The robot's eyes are two round windows in its face, one of 29 mm and one of 20 mm, each lit by a single small LED. We need something that fills both windows with light and keeps each eye's light to itself.

Origin: the centre of the large eye, on the front of the LED board. The small eye is 40.5 mm to the side, at the same height. Each LED sits on its eye's axis and needs a clear circle of 6 mm on the board. Inside, the face is part of a hollow sphere of 126.8 mm radius, centred 114 mm behind the board's front, 18.5 mm toward the small eye and 9.5 mm below the centre line. It leaves 7.3 mm of depth ahead of the board just outside the large window, about 11 mm at the middle of each window and 12 mm between them.

The face has two bosses, 4.8 mm at the tip, which end 1.3 mm short of the board. They stand 22.5 mm toward the small eye, 5 mm above and below the centre line, and take 2.3 mm screws that also hold the board.

Indoor toy, no load but its own weight and the odd drop. Build rate is 100,000 a year.

With only about 11 mm from board to window, a bare LED would make a bright spot in the middle of each window. Two cones catch its sideways light and send it forward. Each opens from 6 mm at the board to the full 29 or 20 mm, over 7.2 mm. Their closed walls keep the two eyes' light apart as far as the front plate, but not beyond it. Between the windows the face lies about 5 mm ahead of the plate, and through an open gap of that size light from one cone reaches the other window. So the small cone's mouth has a collar on the plate, 20 mm inside and 1.2 mm thick, that follows the face with 0.2 mm of gap: 4.8 mm high toward the large eye, falling to 0.4 mm on the far side.

White ABS reflects well without plating, and the core that forms the cones is polished. The large cone's wall is about 1 mm thick. A 1.2 mm plate joins the two cones at the front, so both eyes are one moulding, placed in one go.

Between them stand two sleeves that slip over the face's bosses with 0.2 mm of play and set the cones on their windows. Each sleeve ends in a 1.3 mm floor with a 2.6 mm hole. The board's own screws clamp that floor between board and boss, so the reflector needs no fastener of its own.

CAD program (build123d, mm):

```python
"""Eye reflector. The origin is the robot's: the centre of the large eye, on the front of the LED board, lies at (-18.5, -17, 98).
x runs toward the small eye, z runs up, and the face lies toward -y."""

import math
from build123d import *

THIN = 1.3  # floor of each sleeve
BOSS_DRAFT = 0.6
CLEAR_D = 2.6
BOSS_D = 4.8
EYES = [(-18.5, 98, 29), (22, 98, 20)]  # x, z, diameter of the lit field behind each eye
EYE_BOARD_Y = -17
EYE_SCREWS = [(4, 93), (4, 103)]
REFLECTOR_Y, LED_WINDOW_D = -24.2, 6
FACE_CENTRE, FACE_R = (0, 97, 88.5), 126.8  # the hollow sphere inside the face
COLLAR_T, COLLAR_GAP = 1.2, 0.2  # wall of the small cone's collar, and its gap to the face


def slope(degrees):
    return math.tan(math.radians(degrees))


def across(axis, at=0.0):
    """The plane square to an axis; on it x has (y, z), y has (x, z) and z has (x, y)."""
    return {"x": Plane.YZ.offset(at), "y": Plane.XZ.offset(-at), "z": Plane.XY.offset(at)}[axis]


def turned(axis, spot, *steps):
    """A round boss or hole along an axis, through steps of (place, diameter)."""
    def point(at, r):
        return across(axis, at).from_local_coords((spot[0] + r, spot[1]))
    corners = [point(steps[0][0], 0), *(point(at, d / 2) for at, d in steps), point(steps[-1][0], 0)]
    return Solid.revolve(Face(Wire.make_polygon(corners)), 360, Axis(corners[0], across(axis).z_dir))


def post(axis, spot, d, tip, root, draft=BOSS_DRAFT):
    """A drafted boss or core pin, d across at its tip."""
    return turned(axis, spot, (tip, d), (root, d + 2 * abs(root - tip) * slope(draft)))


def hull(circles, grow=0.0):
    """The outline round circles (u, v, radius), given anticlockwise."""
    circles, runs, edges = [(Vector(u, v), r + grow) for u, v, r in circles], [], []
    for (a, ra), (b, rb) in zip(circles, circles[1:] + circles[:1]):
        out = (b - a).normalized().rotate(Axis.Z, -math.degrees(math.acos((ra - rb) / (b - a).length)))
        runs.append((a + out * ra, b + out * rb))
    for (start, end), (onward, _) in zip(runs, runs[1:] + runs[:1]):
        edges += [Edge.make_line(start, end), Edge.make_tangent_arc(end, end - start, onward)]
    return Wire(edges)


def block(axis, circles, start, end, draft=0.0, grow=0.0):
    """A rounded block whose outline shrinks by the draft from start to end."""
    shrink = abs(end - start) * slope(draft)
    return Solid.make_loft([across(axis, start) * hull(circles, grow), across(axis, end) * hull(circles, grow - shrink)], ruled=True)


def reflector_cups(grow):
    """The cone of light behind each eye."""
    return [turned("y", (x, z), (REFLECTOR_Y + grow / 2, d + grow * 2), (EYE_BOARD_Y, LED_WINDOW_D + grow * 4)) for x, z, d in EYES]


back = REFLECTOR_Y + 1.2
x, z, d = EYES[1]
with BuildPart() as collar:  # it carries the small cone's mouth on to the face, and keeps the eyes' light apart there
    add(post("y", (x, z), d + 2 * COLLAR_T, -30, back))
    add(Solid.make_sphere(FACE_R - COLLAR_GAP, Plane(FACE_CENTRE)), mode=Mode.INTERSECT)
    add(post("y", (x, z), d, REFLECTOR_Y, -30), mode=Mode.SUBTRACT)
with BuildPart() as reflector:
    add(block("y", [(x, z, d / 2 + 1.5) for x, z, d in EYES], REFLECTOR_Y, back))
    add(reflector_cups(1))
    add([post("y", spot, BOSS_D + 2.4, EYE_BOARD_Y, back) for spot in EYE_SCREWS])
    add(collar.part)
    add(reflector_cups(0), mode=Mode.SUBTRACT)
    add([post("y", spot, BOSS_D + 0.2, EYE_BOARD_Y - THIN, REFLECTOR_Y) for spot in EYE_SCREWS], mode=Mode.SUBTRACT)
    add([post("y", spot, CLEAR_D, EYE_BOARD_Y, REFLECTOR_Y, 0) for spot in EYE_SCREWS], mode=Mode.SUBTRACT)

result = reflector.part
```
